Behind the cutting deck of a remote-controlled mower, clippings and the odd stone fly rearward at up to the blade tips' 92 m/s; this part closes the tail above a hanging rubber curtain. Heights are from the ground and x from the machine's middle. It fits between side plates 612 mm apart whose lower edges are at 98 mm, lies against the rear face of a cross tube that spans 120 to 160 mm, and meets the underside of a sheet-steel box at 236 mm. Five M5 screws, put in from behind, hold the curtain at height 108 mm, x 0, ±140 and ±280. People reach under its lower edge when they clear grass. Yearly need: 300.

A flat sheet is enough, because the neighbours support it on every side but the lowest. It is 612 × 138 mm, of 2 mm DC01, laser cut, and welded to side plates, tube and box. The largest free height is the 76 mm between tube and box; below the tube only 22 mm overhangs. Whether 2 mm stops a stone at tip speed is to be tested.

The curtain's screws go in from behind and nobody can hold a nut in front, so five 6.4 mm holes take pressed-in M5 nuts. Their 8.7 mm bodies, on the front, end 7.6 mm below the tube.

The outer edges are brushed to a 0.5 mm round while the plate is flat, for the hands that reach under it and for the powder coat.

The part in CadQuery (millimetres):

```python
"""Tail plate, drawn lying flat: y is the height from the ground, and z = 0 is the front face, which lies against the tube."""

import cadquery as cq

PLATE = 4  # side plates
SHEET = 2  # this plate, and the box above it
EDGE_R = 0.5  # cut edges that a hand meets are brushed round on the flat blank
CLINCH = {5: (6.4, 8.7, 2), 6: (8.7, 11, 4)}  # clinch nuts: shank, body, height
HALF = 310  # outer face of a side plate
INNER = HALF - PLATE
SILL_Z = 98
CURTAIN_SCREWS = [(x, 108) for x in (-280, -140, 0, 140, 280)]
BOX_Z = 236

width = 2 * INNER
low = SILL_Z
high = BOX_Z
t = SHEET
hole = CLINCH[5][0]

plate = (
    cq.Workplane("XY", origin=(0, (low + high) / 2, 0))
    .box(width, high - low, t, centered=(True, True, False))
    .edges("|X or |Y")
    .fillet(EDGE_R)
    .cut(cq.Workplane("XY").pushPoints(CURTAIN_SCREWS).circle(hole / 2).extrude(t))
)

result = plate
```
